Top of a table-top ball launcher's base, between a bowl of balls and a star feed. Heights are from the table; x runs across and y backward from the middle, in mm.

- Base: 274 × 202, corners 20, seam at 54; lip 2.5 high, 1.6 inside the outline; screw posts at (±90, ±71), tops at 58.5.
- Balls of 40.0 to 40.6 drop at radius 52, between 50° and 85° and opposite, onto a track at 51.5.
- Star: radius 68, top at 77. Guide balls out from above: they leave the circle at −42°, bend at radius 65 onto y = 0; opposite likewise.
- Bowl: neck 152.6 across, foot at 98; four inward lugs, 3 high and 11.6 wide, radius 68.5 to 75, lock at 22° and every 90° on by a 14° twist.
- Stirrer stem: up to 19.7, central.
- Two column tongues: 48 wide, top at 97, reaching in to x = ±100. M4 thumb screws at (±108, ±29.6) draw up clamps 10 × 3, from 21 to 38.5 off y = 0, about 300 N each; their tops are then at 92.2, with the toes in slots in the tongues.
- Full bowl: 0.75 kg.
- Label: 68 × 45, glued upright on the front, from 67.5 to 112.5.
- 5,000 a year.

The deck closes the base, lets the balls down to the star and holds the columns, so one ABS moulding with 3.5 mm walls does all three. The bowl's floor lies at 98 mm and its underside at 94.5 mm, 3 mm above a 40 mm ball on the track.

Each inlet is a slot 43 mm wide, which leaves 2.4 mm for the largest ball. Two ribs under the floor, ending 1 mm above the star, peel the balls out. The stem's hole is at least 23 mm wide, so the stem runs clear.

Under the raised wings, ribs guide each clamp, a ledge takes its heel, and a pad stops the tongue that its toe lifts. The screw's pull thus closes on the wing itself.

The bowl's lugs turn under four catches and snap past a round post in each. Windows through the floor let the tool's core form these catches, which saves four slides.

The model, in build123d:

```python
"""Deck."""

import math
from functools import cache
from build123d import *

WAY = 21.5  # half the clear width of the ball's way
DRAFT, RIB_DRAFT = 1, 0.6
CLEAR = 3.3
M4_CLEAR = 4.5
BASE_L, BASE_W, BASE_R, BASE_WALL = 274, 202, 20, 3.5
SEAM_Z = 54
DECK_Z = 67
WING_Z = 103
SEAT_Z = 114
PLATE_Z = 98
LIP = 2.5  # inside the seam
DRUM_R, RING_R, SEAT_R = 95.5, 92.5, 77.3
WING_X, WING_Y = 125, 50
BLOCK_X, BLOCK_Y = 37, 97.5
QUARTERS = [(x, y) for x in (-1, 1) for y in (-1, 1)]
DECK_POSTS, DECK_POST_Z, WELL_Z = [(90 * x, 71 * y) for x, y in QUARTERS], 58.5, 61
THUMBS, WING_HOLES = (108, 29.6), (87, 40)
VENT = (-68, -80)
MOUTH_X = 100
TRACK_R, LEAVE, EXIT_BEND = 52, 42, 65  # the circle that the balls ride, the angle at which they leave it, and the bend into the column
ROTOR_Z = (66, 77)
INLET_R, INLET = 51.8, (50, 85)
STEM_D = 19
LOCK_ANGLE = 22
LOCK_R = 67.5
LOCK_HIGH = 3
COLUMN_HALF = 24
TONGUE_Z = 97
CLAMP, CLAMP_Z = (10, 21, 38.5, 3, 1.5), 92.2  # width, toe and heel from y = 0, thickness, corner; its top when drawn up
SLOT_Z = (86, 91)  # in the tongue, for the clamp's toe


def figure(points):
    """A closed outline through (x, y) or (x, y, corner radius)."""
    corners = []
    for before, p, after in zip(points[-1:] + points, points, points[1:] + points[:1]):
        at, a, b = Vector(p[:2]), *(Vector(q[0] - p[0], q[1] - p[1]).normalized() for q in (before, after))
        half, r = math.radians(a.get_angle(b)) / 2, p[2] if len(p) > 2 else 0
        corners.append((at + a * (r / math.tan(half)), at + (a + b).normalized() * (r / math.sin(half) - r), at + b * (r / math.tan(half))) if r else (at,))
    with BuildSketch() as outline:
        with BuildLine():
            for corner, after in zip(corners, corners[1:] + corners[:1]):
                if len(corner) > 1:
                    ThreePointArc(*corner)
                Line(corner[-1], after[0])
        make_face()
    return outline.sketch


def oblong(x0, x1, y0, y1, *radius):
    return figure([(x0, y0, *radius), (x1, y0, *radius), (x1, y1, *radius), (x0, y1, *radius)])


def drafted(sketch, wide, narrow, angle=DRAFT):
    """The sketch lies at the height `wide`, and draws in toward `narrow`."""
    base = Plane((0, 0, wide), x_dir=(1, 0, 0), z_dir=(0, 0, narrow - wide))
    with BuildPart() as prism:
        extrude(sketch.moved(Location((0, 0, wide))), abs(narrow - wide), dir=base.z_dir)
        if angle:
            draft([face for face in prism.faces() if abs(face.normal_at().Z) < 0.5], base, angle)
    return prism.part


def pin(x, y, root, tip, d, angle=RIB_DRAFT):
    """A boss, or the core of a hole: d across at its tip, wider at its root."""
    high, plane = abs(tip - root), Plane((x, y, root), x_dir=(1, 0, 0), z_dir=(0, 0, tip - root))
    return Solid.make_cone(d / 2 + high * math.tan(math.radians(angle)), d / 2, high, plane) if angle else Solid.make_cylinder(d / 2, high, plane)


def turned(points, axis=Axis.Z, arc=360):
    """An outline of (radius, z) turned about Z, or of (x, radius) about X."""
    with BuildPart() as body:
        revolve(Plane.XZ * figure(points) if axis == Axis.Z else figure(points), axis, arc)
    return body.part.rotate(axis, -arc / 2) if arc < 360 else body.part


def rounded(body, radius, end=-1):
    """The body with the edge of its top (or, with end 0, its bottom) rounded."""
    return body.solid().fillet(radius, body.edges().group_by(Axis.Z)[end])


def base_plan(depth=0):
    return oblong(depth - BASE_L / 2, BASE_L / 2 - depth, depth - BASE_W / 2, BASE_W / 2 - depth, BASE_R - depth)


def deck_body(depth):
    """Skirt, drum with its wings, bowl seat and label block, with every face moved inward by depth."""
    with BuildSketch() as drum:
        Circle(DRUM_R - depth)
        add(oblong(depth - WING_X, WING_X - depth, depth - WING_Y, WING_Y - depth, 4.5 - depth))
        fillet([v for v in drum.vertices() if abs(v.Y) > WING_Y / 2 and abs(v.X) < DRUM_R and abs(v.X) > WING_Y], 45 + depth)
    with BuildPart() as body:
        add(rounded(drafted(base_plan(depth), SEAM_Z - bool(depth), DECK_Z - depth), 3.5 - 0.8 * depth))
        wings = drafted(drum.sketch, WELL_Z, WING_Z - depth)
        add(wings if depth else rounded(wings, 1.5))
        add(turned([(0, TONGUE_Z - depth), (RING_R - depth, TONGUE_Z - depth), (RING_R - 0.5 - depth, SEAT_Z - depth, 9 - depth), (0, SEAT_Z - depth)]))
        block = drafted(oblong(depth - BLOCK_X, BLOCK_X - depth, depth - BLOCK_Y, -62, 2.5 - depth / 3), WELL_Z, SEAT_Z - depth)
        add(block if depth else rounded(block, 1))
        add(turned([(0, PLATE_Z - depth), (SEAT_R + depth, PLATE_Z - depth), (SEAT_R + 1 + depth, SEAT_Z + 6), (0, SEAT_Z + 6)]), mode=Mode.SUBTRACT)
    return body.part


def inlet(grow=0):
    """One of the two ball holes under the bowl."""
    with BuildSketch() as hole:
        SlotArc(Edge.make_circle(INLET_R, start_angle=INLET[0], end_angle=INLET[1]), 2 * (WAY + grow))
    return hole.sketch


def track_side(across, end):
    """The line that runs `across` to the left of a ball that leaves the star for the column at +X."""
    r, turn = TRACK_R - across, math.radians(LEAVE)
    return [(r * math.cos(turn), -r * math.sin(turn)), (r / math.cos(turn) + across * math.tan(turn), across, EXIT_BEND + across), (end, across)]


def guide(root, tip):
    """The rib that peels the balls out of the star, above their middle."""
    return drafted(figure(track_side(WAY - 1.2, MOUTH_X) + track_side(WAY + 0.9, MOUTH_X)[::-1]), root, tip, RIB_DRAFT)


def round_z(shapes, count, first=0):
    return [shape.rotate(Axis.Z, first + k * 360 / count) for k in range(count) for shape in shapes]


@cache
def deck_skin():
    with BuildPart() as skin:
        add(deck_body(0))
        add(round_z([drafted(oblong(LOCK_R - 2.5, LOCK_R + 5, -8, 8.4), PLATE_Z - 1, PLATE_Z + LOCK_HIGH + 2.7)], 4, LOCK_ANGLE))  # the bowl's catches
        add([pin(x, y, DECK_Z + 1, WELL_Z, 7) for x, y in DECK_POSTS], mode=Mode.SUBTRACT)
        add([pin(WING_HOLES[0] * x, WING_HOLES[1] * y, WING_Z + 1, WING_Z - 1.5, 4) for x, y in QUARTERS], mode=Mode.SUBTRACT)
    return skin.part


def clamp_seats():
    """Under the wings: for each column clamp two guide ribs, a ledge for its heel, and a pad that the tongue is drawn up to."""
    x, (wide, toe, heel, *_), root = THUMBS[0], CLAMP, WING_Z - BASE_WALL + 0.5
    between = x - wide / 2 - 0.3, x + wide / 2 + 0.3
    with BuildPart() as seat:
        add(drafted(oblong(between[0] - 1.9, between[1] + 1.9, COLUMN_HALF + 0.7, heel + 2), root, SLOT_Z[0] + 0.5, RIB_DRAFT))
        add([drafted(oblong(*between, toe, end), SLOT_Z[0], top, RIB_DRAFT) for end, top in ((heel + 0.35, CLAMP_Z), (heel - 2, root))], mode=Mode.SUBTRACT)
        add(drafted(oblong(between[0] - 1.9, between[1] + 1.9, toe, COLUMN_HALF), root, TONGUE_Z - toe * math.tan(math.radians(DRAFT)), RIB_DRAFT))
        mirror(about=Plane.XZ)
        mirror(about=Plane.YZ)
    return seat.part


under = PLATE_Z - BASE_WALL
with BuildPart() as room:
    add(deck_body(BASE_WALL))
    add([pin(x, y, DECK_Z, DECK_POST_Z, 11) for x, y in DECK_POSTS], mode=Mode.SUBTRACT)
    add(clamp_seats(), mode=Mode.SUBTRACT)
    add(round_z([guide(under + 1, ROTOR_Z[1] + 1) & pin(0, 0, under + 1, ROTOR_Z[1], 2 * (TRACK_R + WAY) - 3)], 2), mode=Mode.SUBTRACT)
with BuildPart() as deck:
    add(deck_skin())
    add(room.part, mode=Mode.SUBTRACT)
    add(drafted(base_plan(1.4), SEAM_Z - 1, SEAM_Z + LIP + 0.2), mode=Mode.SUBTRACT)
    add(round_z([drafted(inlet(), under - 0.01, PLATE_Z + 1, 0)], 2), mode=Mode.SUBTRACT)
    roof = PLATE_Z + LOCK_HIGH + 0.3
    catch = drafted(oblong(LOCK_R, LOCK_R + 5.6, -8.6, 6.1), under - 1, roof) - pin(LOCK_R - 0.2, -4.5, roof, under - 1, 2.9)
    add(round_z([catch], 4, LOCK_ANGLE), mode=Mode.SUBTRACT)  # the bowl's neck gives 0.45 as each lug passes the round detent; the stirrer turns it toward the stops
    add(round_z([drafted(oblong(WING_X - 6, BASE_L, -COLUMN_HALF - 0.7, COLUMN_HALF + 0.7), SEAM_Z - 1, TONGUE_Z + 0.2, RIB_DRAFT)], 2), mode=Mode.SUBTRACT)
    add(pin(0, 0, under - 1, PLATE_Z + 1, STEM_D + 4), mode=Mode.SUBTRACT)  # the stirrer's stem runs clear in here
    add([pin(x, y, SEAM_Z, DECK_Z, CLEAR, 0) for x, y in DECK_POSTS], mode=Mode.SUBTRACT)
    add([pin(THUMBS[0] * x, THUMBS[1] * y, TONGUE_Z, SEAT_Z, M4_CLEAR, 0) for x, y in QUARTERS], mode=Mode.SUBTRACT)
    add(drafted(oblong(VENT[0] - 5, VENT[0] + 5, VENT[1] - 2.2, VENT[1] + 2.2, 2), WELL_Z, DECK_Z + 1), mode=Mode.SUBTRACT)

result = deck.part
```
